A pawl holds the chosen gear in a handlebar shifter. This spring keeps it in the ratchet and returns it after each shift.

Datum: the pawl's pivot axis and the pawl's top face, seen from above.
- The pivot is 4.5 mm thick from height 0.2 to 5.3 mm, where the housing's boss begins.
- The pawl is a plate 1.7 mm thick, below the datum. It can be pushed on its back edge at (−6.7, 6.9), and must be urged anticlockwise. It has no hole for a hook.
- The fixed anchor is a round post, 5.6 mm across, at (−0.2, 7.6), standing the full height.
- The pawl swings clockwise by 10.3° at each shift, 11.1° at most.
- Torque: no less than 35 N mm at rest, no more than 65 N mm when lifted.
- The end on the pawl must not slip off over its top edge.
- Grease and some moisture; 60,000 a year.

The pivot pin is the natural arbor, so this is a torsion spring round it, in 0.8 mm stainless 301 wire.

The coil has 3.6 turns at a mean radius of 2.8 mm, and the bending of the legs counts as 0.25 turn more, so the rate is 185,000 x 0.8⁴ / (64 x 5.6 x 3.85) = 55 N mm per radian. A preload of 42 degrees gives 40 N mm at rest and 50 N mm at 10.3 degrees of lift. Lifting winds the coil tighter; it starts 0.15 mm clear of the pin all round and keeps nearly all of that.

The lower leg is 8.8 mm long and ends in a hook that drops 2.2 mm beside the pawl. The hook leans by 1.2 mm towards the pawl's back, so only its tip touches, more than 1 mm below the top edge. The coil has about 1.2 mm of free height above it, so the tip stays on the edge even if the spring rises.

The upper leg is straight, 6.5 mm long, and rests against the post.

The model, in CadQuery:

```python
"""Holding spring, drawn as fitted; free, its coil is wound 42 degrees less.

The origin is on the pivot's axis, 2.7 mm below the pawl's top face, with z up.
"""

import cadquery as cq

HOLDING_SPRING = dict(wire=0.8, r=2.8, start=198, wound=1295.5, z=(3.3, 6.4), ends=((8.8, -2.2, -1.2), (6.5, 0, 0)), preload=42)


def spring_path(spring):
    """The centre line of a torsion spring: hook, leg, coil, leg."""
    (z0, z1), turns = spring["z"], abs(spring["wound"]) / 360
    (leg, rise, reach), (tail, _, _) = spring["ends"]
    bend = 2 * spring["wire"]

    helix = cq.Wire.makeHelix(
        (z1 - z0) / turns, z1 - z0, spring["r"], cq.Vector(0, 0, z0), lefthand=spring["wound"] < 0
    )
    coil = helix.rotate(cq.Vector(0, 0, 0), cq.Vector(0, 0, 1), spring["start"]).Edges()[0]
    start, end = coil.startPoint(), coil.endPoint()
    way_in, way_out = (cq.Vector(t.x, t.y, 0).normalized() for t in (coil.tangentAt(0), coil.tangentAt(1)))

    # the hook stands square to its leg
    knee = start - way_in * leg
    hook = cq.Vector(0, 0, rise) - cq.Vector(start.x, start.y, 0).normalized() * reach
    bend_start = knee + hook.normalized() * bend
    bend_end = knee + way_in * bend

    return cq.Wire.assembleEdges(
        [
            cq.Edge.makeLine(knee + hook, bend_start),
            cq.Edge.makeTangentArc(bend_start, knee - bend_start, bend_end),
            cq.Edge.makeLine(bend_end, start),
            coil,
            cq.Edge.makeLine(end, end + way_out * tail),
        ]
    )


spring = HOLDING_SPRING

path = spring_path(spring)
result = (
    cq.Workplane(cq.Plane(origin=path.startPoint(), normal=path.tangentAt(0)))
    .circle(spring["wire"] / 2)
    .sweep(path, transition="transformed")
)
```
